The standing axle of a 300 mm drive wheel; the wheel's casing turns round it. Positions are along the axis from the wheel's centre, front positive.

- A fork clamps it end to end, at −73.5 and 67.5 mm. A 16 mm shaft and the fork's 16 mm pilot enter its bore.
- Two 6205 bearings (25 bore, 15 wide) have their inner faces at ±42. The rear one is held both ways; the front one slides, pushed outward by a 1.5 mm wave washer.
- 25 mm lip seals run between 60.5 and 65.5 on both sides.
- A fixed gear, 30 mm bore, has its hub from −37.5 to −17.5 and an 8 × 7 × 18 key.
- A 6 mm thick torque collar with a 22 mm hexagon sits at the rear end.
- Loads: 52 N m of torque from gear to collar; 72 N m of bending at the rear bearing in a skid.
- Wet floors; 2,000 a year.

The bore and the bearings leave a 4.5 mm wall. At the rear bearing that gives 72,000 / 1,277 mm³ = 56 MPa, well within 42CrMo4.

Everything is round except the hexagon and the keyway, so it is turned and bored from bar, and those two are milled. The largest diameter is a 33 mm collar between rear bearing and gear: it locates both, and a circlip beyond each holds it there. The 30 mm gear seat runs on to 40.5 mm, where its end backs the wave washer.

The hexagon is 7 mm long, just more than the torque collar, and ends before the seal's track. Seats are ground, then nickel-plated against rust. Plating adds 0.01 mm a side, so the bore is made 16.02 mm and the bearing seats 24.97 mm. End edges are chamfered to lead bearings and shaft in.

CAD program (FreeCAD, mm):

```python
"""Axle. The bore is 16 H7 once plated, for the vehicle's 16 mm shaft; seats for two 6205 bearings and 25 mm lip seals."""

import math

import FreeCAD as App
import Part
from FreeCAD import Vector

main_bearing, main_bearing_z = (25, 52, 15, 33.6), 42  # 6205: bore, outside, width, inner ring
axle_d = 25
axle_bore_d = 16
axle_len = 141
axle_front_z = 67.5
axle_back_z = axle_front_z - axle_len
gear_seat_d, axle_collar_d, washer_gap, hex_af, hex_len, plating = 30, 33, 1.5, 22, 7, 0.01
gear_key, gear_key_depth = (8, 7, 18), 4  # DIN 6885 A
axle_clip, gear_clip = (23.9, 1.2, 1.3), (28.6, 1.5, 1.6)  # groove diameter, ring, groove width
gear_hub_z0 = -37.5
gear_hub_z1 = -17.5


def section(*corners):
    """A half section in the YZ plane. A corner is (r, z)."""
    points = [Vector(0, r, z) for r, z in corners]
    return Part.Face(Part.makePolygon(points + points[:1]))


def revolve(face):
    """A full turn about the Z axis."""
    return face.revolve(Vector(0, 0, 0), Vector(0, 0, 1), 360)


def axle_outline():
    """Radius and height along the axle, from the hexagon's end to the front end."""
    r, seat, collar, c = axle_d / 2 - 0.005 - plating, gear_seat_d / 2 - 0.005 - plating, axle_collar_d / 2, 0.5
    shoulder = main_bearing_z - washer_gap
    return [(r - c, axle_back_z), (r, axle_back_z + c), (r, -main_bearing_z), (collar, -main_bearing_z), (collar, gear_hub_z0), (seat, gear_hub_z0),
            (seat, shoulder - c), (seat - c, shoulder), (r, shoulder), (r, axle_front_z - c), (r - c, axle_front_z)]


def keyway(key, depth, seat_d, z):
    """A keyway with round ends on the -y side of a shaft."""
    r, y = key[0] / 2, depth - seat_d / 2
    end = key[2] / 2
    straight = end - r
    a, b = Vector(r, y, z - straight), Vector(r, y, z + straight)
    c, d = Vector(-r, y, z + straight), Vector(-r, y, z - straight)
    outline = Part.Wire([
        Part.LineSegment(a, b).toShape(),
        Part.Arc(b, Vector(0, y, z + end), c).toShape(),
        Part.LineSegment(c, d).toShape(),
        Part.Arc(d, Vector(0, y, z - end), a).toShape(),
    ])
    return Part.Face(outline).extrude(Vector(0, -key[1], 0))


axle_grooves = [(axle_clip, -main_bearing_z - main_bearing[2] - axle_clip[2]), (gear_clip, gear_hub_z1)]  # DIN 471
gear_key_z = (gear_hub_z0 + gear_hub_z1) / 2

bore = axle_bore_d / 2 + plating
axle = revolve(section(*axle_outline(), (bore + 0.4, axle_front_z), (bore, axle_front_z - 0.4), (bore, axle_back_z + 0.4), (bore + 0.4, axle_back_z)))
for (d, _, w), z in axle_grooves:
    axle = axle.cut(revolve(section((d / 2, z), (axle_collar_d, z), (axle_collar_d, z + w), (d / 2, z + w))))
axle = axle.cut(keyway(gear_key, gear_key_depth, gear_seat_d, gear_key_z))

hex_r = hex_af / 2 / math.cos(math.radians(30))
hex_points = [Vector(hex_r * math.cos(math.radians(60 * i)), hex_r * math.sin(math.radians(60 * i)), axle_back_z) for i in range(6)]
hexagon = Part.Face(Part.makePolygon(hex_points + hex_points[:1])).extrude(Vector(0, 0, hex_len))
axle = axle.cut(Part.makeCylinder(axle_d, hex_len, Vector(0, 0, axle_back_z)).cut(hexagon))

result = axle
Part.show(result)
```
